A laser scanner on an indoor robot must be levelled from above, by turning three M4 screws that pull its mounting plate towards a fixed bracket. Something round each screw has to push the plate back up.

- The facing surfaces of plate and bracket are 10 mm apart at the middle setting, and the M4 screw runs through the gap.
- The plate's edges lie 7 mm from the screw's axis on two sides.
- The screws stand at three corners of a 49 mm square, the outer two 69 mm apart, and the plate must tilt by 1° either way without coming loose.
- Scanner and plate weigh about 0.3 kg together.
- It must not rattle when the robot crosses sills.
- Closed space at room temperature.
- 900 a year.

A steel spring would push the plate up, but let it ring at every sill. A piece of rubber tube pushes and damps at once, and costs one cut. I take natural rubber for its low set and saw it from stock tube.

The length follows from the tilt. One degree over the 69 mm between the outer screws moves one of them by 1.21 mm, so the gap can open to 11.2 mm. A sleeve 12 mm long is squeezed by 2 mm at the middle setting, and still by 0.8 mm at the highest, so the plate never comes loose.

The outside is 14 mm, which uses the footing right out to the plate's edge and keeps the sleeve from buckling. The 4.5 mm bore passes the M4 screw and keeps the sleeve centred on it. With a modulus of about 3 MPa, 138 mm² at 17 % strain gives some 70 N, far more than the scanner weighs. That force is an estimate, to be tried with the chosen rubber.

The model, in CadQuery:

```python
"""Levelling sleeve."""

import cadquery as cq

SHOULDER_TOP = 232
SHOULDER_T = 3
BEAM_H = 40
DECK_T = 4
DECK_TOP = SHOULDER_TOP - SHOULDER_T
BEAM_TOP = DECK_TOP - DECK_T
UPRIGHT_TOP = BEAM_TOP - BEAM_H
SCANNER_Z = 203
LEVEL_T = 4
LEVEL_GAP = SCANNER_Z - UPRIGHT_TOP - 2 * LEVEL_T
SLEEVE_D, SLEEVE_BORE, SLEEVE_SQUEEZE = 14, 4.5, 2
outside = SLEEVE_D
bore = SLEEVE_BORE
length = LEVEL_GAP + SLEEVE_SQUEEZE

result = cq.Workplane("XY").circle(outside / 2).circle(bore / 2).extrude(length)
```
